A toughened glass disc, 76 x 6 mm, is the window of a gas meter's aluminium cover, and this piece holds it in from behind. Measured from the cover's mounting plane, the glass has its inner face at 29.5 mm, with a 0.5 mm plastic washer on it that reaches from 68 to 76 mm across. The cover has an M78 x 1.5 thread from 21 to 30.5 mm. The piece must press the glass home against an O-ring on its far side, take up the scatter in glass thickness, and come out again if the glass breaks. A display plate 66 mm across stands inside it while the cover turns. The meter lives outdoors at -20 to 45 °C; we build 3,000 a year.

A snap ring would sit at one fixed depth and leave the O-ring's squeeze to the glass's thickness. A threaded ring follows the glass until it is solid on its seat.

I turn it from 6061-T6 tube, which expands nearly as the aluminium cover does. The bore is 68 mm: it matches the washer, so the ring's face presses only on plastic, and it clears the display plate by 1 mm all round.

The ring is 7 mm high. Seated on its washer it fills 22 to 29 mm, which leaves 1.5 mm of thread ahead for thinner glass and 1 mm behind for thicker. Less the 1 mm chamfers on the outside, 5 mm of thread carries, about three turns, enough for an O-ring's push. Two slots 4 mm wide and 2 mm deep, opposite each other, take a flat key laid across the ring.

The model, in build123d:

```python
"""Retaining ring. z = 0 is its slotted face, 22 mm from the cover's mounting plane when seated; +z points to the glass."""

from build123d import *

RING_THREAD = 78
RING_BORE = 68
RING_H = 7
RING_SLOT_W, RING_SLOT_DEPTH = 4, 2  # for a flat key across the ring
UP = (Align.CENTER, Align.CENTER, Align.MIN)

with BuildPart() as ring:
    Cylinder(RING_THREAD / 2, RING_H, align=UP)
    chamfer(ring.edges().filter_by(GeomType.CIRCLE), 1)
    Hole(RING_BORE / 2)
    Box(2 * RING_THREAD, RING_SLOT_W, RING_SLOT_DEPTH, align=UP, mode=Mode.SUBTRACT)

result = ring.part
```
